Design the anticlockwise propeller of a 2.15 kg quadcopter, 40,000 a year, which turns at about 5,000 rpm in hover, where each of four gives 5.3 N, and at up to 10,000 rpm with 22 N of thrust and 0.4 N·m. It sits on a motor's flat seat, 15 mm across, with an M5 shaft standing 16.5 mm above it and two drive pins, 2 mm thick and 3 mm high, 6 mm either side of the axis; a 1 mm washer and a 5 mm high lock nut go on top. The nearest neighbouring rotor's axis is 295 mm away and its propeller is the same size, and the craft flies outdoors, in drizzle too.

Hover power falls as the disc grows, so I use nearly all the spacing: 279 mm across leaves 16 mm between tips. Two blades with about 178 mm of pitch suit the speed.

At full thrust each blade carries 11 N, centred about 93 mm outside its root. That bends the root, 13.6 mm wide and 4.4 mm thick, at about 45 MPa. Spin at 10,000 rpm adds some 8 MPa. PA6-GF30 carries this and can be moulded in one shot. The blade thins to 1 mm at the tip, with a trailing edge of 0.7 mm.

The pins drive the hub, so it cannot slip and turn its nut off. Each takes 0.4 / 0.012 = 33 N. A ring-shaped pocket below keeps the thick hub from sinking as it cools, and a bridge about 4 mm wide crosses it to hold the pin holes.

A hub 8.5 mm high, with washer and nut, leaves 2 mm of shaft showing.

The model, in CadQuery:

```python
"""Propeller CCW."""

import cadquery as cq
from math import copysign, hypot, radians, tan

DRAFT, PIN_DRAFT = 1, 0.6
PLAY = 0.2
BLADE_ROWS = [(5, 7, 4.5, -6.5, 4.5, 4.4), (12, 7.4, 5.9, -6.2, 3.6, 4.4), (20, 8.4, 8.8, -5.4, 1.9, 4.2), (29, 11, 11.5, -5.2, 0.6, 3.8),
              (42, 13, 12.2, -6.6, 0.6, 3.2), (56, 13.4, 11.6, -8, 1.5, 2.7), (70, 12.8, 10.8, -8.3, 2.7, 2.4), (84, 11.6, 10, -7.5, 3.8, 2.1),
              (98, 10, 9.2, -6, 4.7, 1.8), (112, 8.2, 8.5, -4.3, 5.4, 1.5), (125, 6.5, 7.9, -3, 5.8, 1.3), (134, 4.8, 7.4, -2.4, 6, 1.2),
              (139.5, 0.4, 6.7, -2.2, 6.1, 1)]
BLADE_EDGE = 0.7  # land at the trailing edge
BLADE_CAMBER = 0.035
HUB, HUB_HEIGHT, HUB_BORE = 19.6, 8.5, 5.1
HUB_POCKET = (10.4, 15.4, 6)  # inner and outer diameter, depth
DRIVE_PIN, DRIVE_PIN_HEIGHT, DRIVE_PINS = 2, 3, [(6, 0), (-6, 0)]  # in the propeller's seat


def slope(angle):
    return tan(radians(angle))


def cored(d, depth):
    """A deep moulded hole, d across at half its depth."""
    more = depth / 2 * slope(PIN_DRAFT)
    return cq.Solid.makeCone(d / 2 + more, d / 2 - more, depth)


def drafted(length, width, root, tip, draft=DRAFT):
    """A bar with the given size at height root, narrowing toward tip below it."""
    more = 2 * (root - tip) * slope(draft)
    return (
        cq.Workplane("XY", origin=(0, 0, tip))
        .rect(length - more, width - more)
        .workplane(offset=root - tip)
        .rect(length, width)
        .loft(ruled=True)
    )


def blade_point(row, u):
    """A NACA four-digit section: u runs from -1 at the trailing edge along the face, round the nose at 0, and along the back to 1."""
    r, lead_y, lead_z, trail_y, trail_z, thick = row
    chord, rise, s = lead_y - trail_y, lead_z - trail_z, u * u
    camber = BLADE_CAMBER * chord * min((r - BLADE_ROWS[0][0]) / 24, 1)
    full = 2.969 * abs(u) - 1.26 * s - 3.516 * s**2 + 2.843 * s**3 - 1.036 * s**4
    half = ((thick - 0.35 * BLADE_EDGE) * full + BLADE_EDGE * s) * hypot(1, rise / chord) / 2
    return cq.Vector(r, lead_y - s * chord, lead_z - s * rise + 4 * camber * s * (1 - s) + copysign(half, u))


def blade_section(row):
    steps = [k / 6 for k in range(-6, 7)]
    points = [blade_point(row, u) for u in steps]
    skin = cq.Edge.makeSpline(points, parameters=steps)
    return cq.Wire.assembleEdges([skin, cq.Edge.makeLine(points[-1], points[0])])


def make_propeller_ccw():
    """Origin in the hub's seat; it turns anticlockwise, seen from above."""
    blade = cq.Solid.makeLoft([blade_section(row) for row in BLADE_ROWS])

    inner, outer, depth = HUB_POCKET
    more = depth * slope(DRAFT)
    pockets = (
        cq.Workplane("XZ")
        .polyline([(inner / 2 + 0.1 - more, 0), (outer / 2, 0), (outer / 2 - more, depth), (inner / 2 + 0.1, depth)])
        .close()
        .revolve(360, (0, 0, 0), (0, 1, 0))
    )
    for turn, half in ((0, 2.2), (65, 0.8), (115, 0.8)):
        pockets = pockets.cut(drafted(2 * HUB, 2 * half, depth + 1, -1).rotate((0, 0, 0), (0, 0, 1), turn))

    shaft = cq.Workplane("XY").circle(HUB_BORE / 2).extrude(HUB_HEIGHT)  # M5 motor shaft
    # The bell's two pins carry the torque, so that the hub cannot slip and turn its nut off
    pins = cq.Workplane("XY").pushPoints(DRIVE_PINS).eachpoint(cored(DRIVE_PIN + PLAY, DRIVE_PIN_HEIGHT + 1))

    return (
        cq.Workplane("XZ")
        .polyline([(0, 0), (HUB / 2 - 0.2, 0), (HUB / 2, 3), (HUB / 2, 6), (HUB / 2 - 0.2, HUB_HEIGHT - 0.4), (HUB / 2 - 0.6, HUB_HEIGHT), (0, HUB_HEIGHT)])
        .close()
        .revolve(360, (0, 0, 0), (0, 1, 0))
        .union(cq.Workplane(obj=blade))
        .union(cq.Workplane(obj=blade).rotate((0, 0, 0), (0, 0, 1), 180))
        .cut(pockets)
        .cut(shaft)
        .cut(pins)
    )


result = make_propeller_ccw()
```
